- Keeps people and branches away from the blade tips of an aircraft's propeller, all the way round.
- Datum: the rotor axis and the blades' mid-plane; angles from the outermost point.
- The blades sweep 880 mm.
- It stands on two flat seats, 33 mm below the blades' mid-plane, with a recess 10.6 mm wide and 1 mm deep round each screw for a nut's head. At the arm, eight M5 screws come up from below at radius 467.5 mm, at 180° ±2, ±6, ±20 and ±24°. At the far end two more come up at radius 465.5 mm, ±7°.
- A 200 N push at the outermost point, straight toward the arm, must leave at least 10 mm to the blades.
- Outside diameter at most 1,060 mm.
- Mass counts heavily, as eight hang at the ends of long arms.
- Outdoor use; 800 a year.

A guard this large has to be hollow to be light. I roll a 6063-T6 extrusion, 25 mm wide and 66 mm high with a 1 mm wall, into a ring 960 mm across. It weighs about 1.3 kg. One profile and one weld make it, with no mould. Rolling shortens the inner wall by 2.6%, and an empty profile would buckle there, so it is rolled with a flexible filler inside, which is drawn out before the weld.

The inside is 910 mm across, which leaves 15 mm round the blades. Pushed end-on with 200 N, the ring shortens by 0.149 F R³ / (E I) = about 2.3 mm, with I near 19,000 mm⁴. More than 12 mm remains.

The top edges have 9 mm radii and the lower ones 4 mm, which keeps a flat foot for the seats. A 1 mm wall holds no thread, so ten 7 mm holes in the foot take M5 rivet nuts.

The butt weld lies at the outermost point, between the two end screws and opposite the arm, where no screw hole weakens it. It is dressed flush and painted with the ring.

The part in build123d (millimetres):

```python
"""Guard ring. Rolled and butt-welded at its outermost point (+x), over the far seat, here called the web; the seam is dressed flush and lies between the two end screws."""

from math import cos, radians, sin
from build123d import *

SIDES = (1, -1)
FAR = 800  # length of a cut that goes right through
RING_D, RING_WIDTH, RING_HEIGHT = 960, 25, 66
RING_WALL = 1
RING_LIP_R, RING_FOOT_R = 9, 4
RING_R = (RING_D - RING_WIDTH) / 2
RING_SCREW_ANGLES = (2, 6, 20, 24)  # each side: 8 x M5, spread so that no mode of a ring lies at the rotor's or the blades' rate in flight
WEB_WIDTH = 21
WEB_SCREW_ANGLE = 7
RIVET_NUTS = {5: (7, 10, 1, 5.5), 8: (11, 16, 1.5, 8)}  # hole, head, head height, thread length
UP = (Align.CENTER, Align.CENTER, Align.MIN)


def outline(corners, mirrored=False):
    """A face through corners (u, v, radius); mirrored adds their images across u = 0."""
    corners = [(*c, 0)[:3] for c in corners]
    corners += [(-u, v, r) for u, v, r in corners[::-1] if u and mirrored]
    if sum(a[0] * b[1] - a[1] * b[0] for a, b in zip(corners, corners[1:] + corners[:1])) < 0:
        corners.reverse()
    with BuildSketch(mode=Mode.PRIVATE) as shape:
        Polygon(*(c[:2] for c in corners), align=None)
        for u, v, r in corners:
            if r:
                fillet(shape.vertices().sort_by_distance((u, v, 0))[0], r)
    return shape.face()


def polar(radius, angle):
    return radius * cos(radians(angle)), radius * sin(radians(angle))


def holes(d, points, low=-FAR, high=FAR, plane=Plane.XY):
    with Locations(*(plane.location * Pos(u, v, low) for u, v in points)):
        Cylinder(d / 2, high - low, align=UP, mode=Mode.SUBTRACT)


def ring_section(depth=0):
    half = RING_WIDTH / 2 - depth
    return outline([(half, depth - RING_HEIGHT / 2, RING_FOOT_R - depth), (half, RING_HEIGHT / 2 - depth, RING_LIP_R - depth)], True)


RING_SCREWS = [polar(RING_R, 180 + side * angle) for angle in RING_SCREW_ANGLES for side in SIDES]
RING_INSIDE_R = RING_D / 2 - RING_WIDTH
WEB_SCREWS = [polar(RING_INSIDE_R + WEB_WIDTH / 2, side * WEB_SCREW_ANGLE) for side in SIDES]

with BuildPart() as ring:
    with BuildSketch(Plane.XZ):
        with Locations((RING_R, 0)):
            add(ring_section())
            add(ring_section(RING_WALL), mode=Mode.SUBTRACT)
    revolve(axis=Axis.Z)
    holes(RIVET_NUTS[5][0], RING_SCREWS + WEB_SCREWS, high=0)

result = ring.part
```
